- Pivot of a hand-folded spray boom; it turns with the boom.
- Distances run from the boom tube's face, along the axis.
- First comes the boom's stainless disc, 5 thick, with a 16.1 mm hole. This part is fixed in it.
- Then a plastic friction washer, 2 thick, and a fixed steel bracket, 12 thick, with a 16 mm bore.
- Last come a disc spring (bore 12.2, pressed to 1.75 high, 2,100 N) and an M12 lock nut, 14.4 high. The spring must squeeze the stack so that the boom stays where it is put.
- A snag of 150 N, 450 mm out, tries to tilt the boom with 67.5 N m.
- Crop chemicals, rain. 400 a year.

Two diameters do two jobs. The journal takes the tilt: at 15.9 mm it bends to 67,500/395 = 171 MPa, below the roughly 210 that 304 stands. A plain 12 mm stud would see almost 400 and bend. The outer end only has to hold the spring and nut, so it is M12.

The journal is 18 mm long and the stack up to the bracket's front is 19. The shoulder therefore stays 1 mm inside the bracket, and the spring presses on the bracket instead of the shoulder. Otherwise there would be no friction.

Spring and nut end at 35.2 mm. The stud is 40 long, so nearly three threads show past the lock nut.

It is turned, threaded and parted from 304 bar. The disc is stainless too, so the two weld together without a mixed joint, and neither rusts under the spray.

The weld has no room to stand proud. The disc lies flat against the boom tube on one side and the friction washer on the other, so any bead must be ground flush, and a square end would then leave hardly any weld to take the tilt. The stud's end therefore has a 4 mm x 45° chamfer, filled with weld and ground flush before the disc goes onto the tube. The tilt and the spring's pull together then shear the weld at 67,500/794 + 2,100/200 = 96 MPa, below the roughly 120 that 304 stands in shear. A 3 mm chamfer would miss that, at 67,500/596 + 2,100/150 = 127 MPa.

CAD program (CadQuery, mm):

```python
"""Boom stud."""

import cadquery as cq

LEAD_IN = 0.8  # chamfer on shaft ends and seats
STUD = (16, 18, 40)
WELD_CHAMFER = 4  # on the end in the disc; filled with weld and ground flush

stud = (
    cq.Workplane("XY")
    .circle((STUD[0] - 0.1) / 2)
    .extrude(STUD[1])
    .faces("<Z")
    .edges()
    .chamfer(WELD_CHAMFER)
    .faces(">Z")
    .workplane()
    .circle(12 / 2)
    .extrude(STUD[2] - STUD[1])
    .faces(">Z")
    .edges()
    .chamfer(LEAD_IN)
)

result = stud
```
